The upper run of a carrier's rubber track sags between sprocket and idler. This part turns under the middle of that run and holds it up.

Measure outward from the collar of its fixed axle.
- Two sealed 6204 bearings, 47 mm outside and 14 mm wide, stand at 0 to 14 mm and 36 to 50 mm. Their inner rings are clamped on the axle.
- The track's inner edge is at -10 mm. Its drive lugs begin at 65 mm, hang 28 mm below the belt and must pass freely.
- The axle's collar is 28 mm in diameter; the bolt head at the far end is 26 mm across its flange.
- Load: the run's weight, 55 N, plus knocks.
- Belt speed: 6 km/h.
- Open to mud, stones and water.
- Make 200 a year.

The smooth strip between the belt's inner edge and its lugs is the nearest place to run, so the roller is a plain cylinder there, from -4 to 54 mm. That leaves 11 mm to the lugs.

I turn it from 6061 bar and paint it. At 80 mm diameter it makes 1,667 / (π x 80) = 6.6 turns a second, about 400 rpm, which is easy for sealed bearings. It also leaves 16.5 mm of metal over them, far more than 55 N needs, but useful against stones.

Both bearing seats are bored 0.02 mm under 47 mm for a press fit, with a 22 mm shoulder of 41 mm bore between them to hold the outer rings apart. Each face has a recess 64 mm across and 4 mm deep, so the bearings sit inside the ends and the rim overhangs them. The collar and bolt head have at least 18 mm of room round them.

The model, in build123d:

```python
"""Return roller. Z runs outward, and the face of the axle's collar, the brief's 0, lies at Z = 320."""

import math
from collections import namedtuple
from build123d import *

TAP_DRILL = {3: 2.5, 4: 3.3, 5: 4.2, 6: 5, 8: 6.8, 10: 8.5, 12: 10.2, 16: 14}
LEAD_IN, TAP_MOUTH = 0.5, 0.3
PRESS = 0.02
POINT = 1 / math.tan(math.radians(59))  # a drill's point, for each mm of radius
BEARING_D = 47
BEARING_W = 14
HUB_BORE = 41
IDLER_SPACE = 22
ROLLER_D, ROLLER_IN, ROLLER_DISH_D, ROLLER_DISH = 80, 316, 64, 4
ROLLER_SEATS = (ROLLER_IN + ROLLER_DISH, ROLLER_IN + ROLLER_DISH + BEARING_W + IDLER_SPACE)


def contour(steps, way=1, lead=LEAD_IN):
    """(radius, z) along turned steps (diameter, from, to), with a lead-in on each outer corner; way -1 for a bore."""
    points = []
    for k, (d, z0, z1) in enumerate(steps):
        r = d / 2
        before = steps[k - 1][0] if k else d - way * 10
        after = steps[k + 1][0] if k + 1 < len(steps) else d - way * 10
        points += [(r - way * lead, z0), (r, z0 + lead)] if min(way * (d - before), z1 - z0) > 2 * lead else [(r, z0)]
        points += [(r, z1 - lead), (r - way * lead, z1)] if min(way * (d - after), z1 - z0) > 2 * lead else [(r, z1)]
    return points


def tapped_hole(tap):
    """The room of a blind tapped hole that runs up Z from 0."""
    r, core = tap.size / 2, TAP_DRILL[tap.size] / 2
    with BuildPart() as hole:
        with BuildSketch(Plane.XZ):
            Polygon((0, 0), (r + TAP_MOUTH, 0), (r, TAP_MOUTH), (r, tap.thread), (core, tap.thread), (core, tap.drilled), (0, tap.drilled + core * POINT), align=None)
        revolve(axis=Axis.Z)
    return hole.part


def turned(outside, bore=(), taps=(None, None), lead=LEAD_IN):
    """A piece turned about Z, with a bore right through or a tapped hole in either end."""
    z0, z1 = outside[0][1], outside[-1][2]
    inside = contour(bore, -1) if bore else [(0, z0), (0, z1)]
    with BuildPart() as piece:
        with BuildSketch(Plane.XZ):
            Polygon(*contour(outside, lead=lead), *inside[::-1], align=None)
        revolve(axis=Axis.Z)
        for tap, face, way in zip(taps, (z0, z1), (1, -1)):
            if tap:
                with Locations(Plane((0, 0, face), z_dir=(0, 0, way))):
                    add(tapped_hole(tap), mode=Mode.SUBTRACT)
    return piece.part


Turning = namedtuple("Turning", "outside bore taps lead", defaults=((), (None, None), LEAD_IN))


def seats(first, second, dish_d, start, end, seat=BEARING_D - PRESS, wide=BEARING_W, shoulder=HUB_BORE):
    """The bore of a wheel: a dish in each face, two tight seats for bearings, and the shoulder between them."""
    return [(dish_d, start, first), (seat, first, first + wide), (shoulder, first + wide, second), (seat, second, second + wide), (dish_d, second + wide, end)]


ROLLER_FACE = ROLLER_SEATS[1] + BEARING_W
RETURN_ROLLER = Turning([(ROLLER_D, ROLLER_IN, ROLLER_FACE + ROLLER_DISH)], seats(*ROLLER_SEATS, ROLLER_DISH_D, ROLLER_IN, ROLLER_FACE + ROLLER_DISH))

result = turned(*RETURN_ROLLER)
```
